Forty times a year we need the link between a pusher motor's plate and the pod of a drone.

Measure y aft from the wing's leading edge, z up from the ground, x from the centre plane.
- Front neighbour: a plywood frame, rear face y 234, with holes for M3 screws at x ±30, z 319 and x ±33, z 361.
- Rear neighbour: a round metal plate, 65 across, front face y 305, centred at z 360. It has four M3 holes on a 57 mm circle, at 45° to the vertical.
- Around it: the tail cone of the pod's shell, which narrows aft and ends at y 298. Use the shared surface. Behind that is a cowl with a 66 mm bore.
- The wing's underside is at z 382, and its trailing edge at y 270.
- Three motor leads pass through the middle. Cooling air enters the cowl over the top of the cone, and reaches the motor through a notch in the plate's upper edge, 28 wide and centred on x 0.

The motor pushes forward with 60 N and twists with up to 1.5 N·m.

The thrust has to travel 71 mm from a round plate to a flat frame, with the middle left open. A shell that lines the tail cone does this and uses little room inside. Its shape is free-form, so it is printed from PA12 powder.

The wall is about 1.7 mm. The two uprights at the rear cross it at four places, about 90 mm² in all, so 60 N gives 0.7 MPa. Their upper screws lie 14 mm outside the wall, and a quarter of the thrust there bends an upright with 15 × 14/(10 × 6.5²/6) = 3 MPa. PA12 breaks at over 40 MPa. Bonding it to the pod also stiffens the cone.

In front, a 3 mm flange and four 8 mm bosses, 7 deep, take threaded inserts for the frame's screws. At the rear, two uprights 10 mm wide stand from y 298.5 to 305, on the plate's hole pattern. They carry the plate clear of the shell's end and leave the space between them open for leads and air. The twist puts only 1.5/(4 × 0.0285) = 13 N on each screw.

The part in build123d (millimetres):

```python
"""Motor mount."""

import math
from bisect import bisect
from functools import cache
from itertools import accumulate
from build123d import *

SIDES = (1, -1)
BOND = 0.08
GLUE = 0.19
THICK_PLY = 4
WING_UNDER = 382
BOOM_Z = 360
POD = [(-395, 1.5, 283.5, 286.5, 285, 2, 2), (-385, 13, 276, 295, 285, 2.3, 2.1), (-365, 30.5, 263, 311, 286, 2.9, 2.3), (-345, 44.5, 252, 325, 288, 3.4, 2.5),
       (-324, 55.5, 243, 337, 290, 3.8, 2.7), (-303, 62.5, 236, 346, 292, 4, 2.9), (-260, 70, 228, 360, 296, 3.8, 3.1), (-190, 73, 222, 373, 299, 3.5, 3.2),
       (-100, 75, 221, 382, 301, 3.4, 3.2), (-10, 75.5, 221, 388, 303, 3.4, 3.2), (50, 71, 221, 399, 306, 3.6, 3.2), (110, 65, 223, 403, 312, 3.7, 3.2),
       (160, 56, 238, 403, 323, 3.7, 3.1), (222, 45, 283, 398, 344, 3.6, 2.8), (262, 36, 314, 385, 356, 3, 2.3), (285, 31.5, 327, 375, 358, 2.5, 2.1), (310, 28, 335, 368, 359, 2.3, 2)]
POD_RINGS, POD_DRAFT = 64, 2
POD_END = 298
POD_WALL = 1.5
FLANK_THINNING = 0.12
SADDLE_GAP = 1
FRAMES = dict(nose=-300, hatch=-4, main=94, leg=160, rear=230)  # front faces
COWL_D = 69
COWL_WALL = 1.5
FIREWALL_Y = 305
FIREWALL_SCREWS = 57
MOUNT_WALL, MOUNT_END, CHEEK_W, MOUNT_SCREWS = 1.6, 301, 10, [(s * x, z) for x, z in ((30, 319), (33, 361)) for s in SIDES]


def sin(a):
    return math.sin(math.radians(a))


def cos(a):
    return math.cos(math.radians(a))


def tan(a):
    return math.tan(math.radians(a))


def block(x0, x1, y0, y1, z0, z1):
    return Solid.make_box(x1 - x0, y1 - y0, z1 - z0, Plane((x0, y0, z0)))


def rod(d, start, way, length):
    return Solid.make_cylinder(d / 2, length, Plane(start, z_dir=way))


def pod_row(y):
    """The row at y, on curves that pass through the given rows and never overshoot them."""
    k = min(max(sum(row[0] <= y for row in POD) - 1, 0), len(POD) - 2)
    rate = lambda j, i: (POD[j + 1][i] - POD[j][i]) / (POD[j + 1][0] - POD[j][0])

    def slope(j, i):
        p, q = rate(max(j - 1, 0), i), rate(min(j, len(POD) - 2), i)
        return 2 * p * q / (p + q) if p * q > 0 else 0

    step = POD[k + 1][0] - POD[k][0]
    t = (y - POD[k][0]) / step
    return [(1 + 2 * t) * (1 - t) ** 2 * POD[k][i] + t * (1 - t) ** 2 * step * slope(k, i) + t * t * (3 - 2 * t) * POD[k + 1][i] + t * t * (t - 1) * step * slope(k + 1, i) for i in range(1, 7)]


def pod_point(y, angle):
    half, keel, crown, widest, above, below = pod_row(y)
    high, power = (crown - widest, above) if sin(angle) > 0 else (widest - keel, below)
    reach = (abs(cos(angle)) ** power + abs(sin(angle)) ** power) ** (-1 / power)
    x = half * reach * cos(angle)
    return Vector(x, y, widest + (high - abs(x) * tan(POD_DRAFT)) * reach * sin(angle))


def pod_ring(y, inset=0.0):
    """Points round the pod at y, from the keel, inset square to the skin."""
    points = []
    for angle in range(-90, 270, 10):
        here, round_it = pod_point(y, angle), pod_point(y, angle + 0.5) - pod_point(y, angle - 0.5)
        out = Vector(round_it.Z, 0, -round_it.X).normalized()
        flare = (pod_point(y + 2, angle) - pod_point(y - 2, angle)).dot(out) / 4
        points.append(here - out * (inset - FLANK_THINNING * cos(angle) ** 2 * (inset == POD_WALL)) * math.hypot(1, flare))
    return points


def ring_wire(points):
    across = Vector((points[1] - points[-1]).X / 2, 0, 0)
    return Wire([Edge.make_spline(points + points[:1], [across, across], parameters=list(range(len(points) + 1)), scale=False)])


@cache
def pod_stations():
    """Places at even steps along the skin, so that the loft runs fair."""
    ys, angles = range(POD[0][0], POD[-1][0] + 1, 3), range(-75, 90, 30)
    run = [0, *accumulate(sum((pod_point(b, angle) - pod_point(a, angle)).length for angle in angles) for a, b in zip(ys, ys[1:]))]
    steps = [(bisect(run, s := run[-1] * k / POD_RINGS) - 1, s) for k in range(POD_RINGS)]
    return [ys[i] + 3 * (s - run[i]) / (run[i + 1] - run[i]) for i, s in steps] + [ys[-1]]


@cache
def pod_body(inset=0.0):
    """The pod, inset; what lies deeper than the wall begins behind the point of the nose."""
    tip, *ys = pod_stations()
    return Solid.make_loft([ring_wire(pod_ring(y, inset)) for y in (ys[2:] if inset > POD_WALL else [tip + 1.6 * max(inset, 0), *ys])])


SADDLE_Z = WING_UNDER - SADDLE_GAP
LINED = POD_WALL + GLUE
FIREWALL_HOLES = [(FIREWALL_SCREWS / 2 * cos(a), FIREWALL_SCREWS / 2 * sin(a)) for a in range(45, 360, 90)]


def cheeks(grown=0.0):
    """The two uprights that take the firewall's screws, in (x, z) about the pusher's axis."""
    reach = FIREWALL_HOLES[0][0]
    with BuildSketch() as pair:
        with GridLocations(2 * reach, 0, 2, 1):
            SlotCenterToCenter(2 * reach, CHEEK_W + 2 * grown, rotation=90)
        Circle(COWL_D / 2 - COWL_WALL - 0.1 + grown / 4, mode=Mode.INTERSECT)
    return pair.sketch


front = FRAMES["rear"] + THICK_PLY
with BuildPart() as room:  # a flange and four bosses stand in it
    add(pod_body(LINED + MOUNT_WALL))
    with Locations(*[(s * 37, front, BOOM_Z) for s in SIDES]):
        Box(22, 6, 120, mode=Mode.SUBTRACT)
    add([rod(8, (x, front, z), (0, 1, 0), 7) for x, z in MOUNT_SCREWS], mode=Mode.SUBTRACT)
with BuildPart() as mount:
    add(pod_body(LINED - BOND) & block(-60, 60, front, MOUNT_END, 280, SADDLE_Z - 0.5))
    add(room.part, mode=Mode.SUBTRACT)
    extrude(Plane((0, FIREWALL_Y, BOOM_Z), (1, 0, 0), (0, -1, 0)) * cheeks(), amount=FIREWALL_Y - POD_END - 0.5)
    add([rod(4, (x, front, z), (0, 1, 0), 5.5) for x, z in MOUNT_SCREWS], mode=Mode.SUBTRACT)
    add([rod(4, (x, FIREWALL_Y, BOOM_Z + z), (0, -1, 0), FIREWALL_Y - POD_END - 0.5) for x, z in FIREWALL_HOLES], mode=Mode.SUBTRACT)

result = mount.part
```
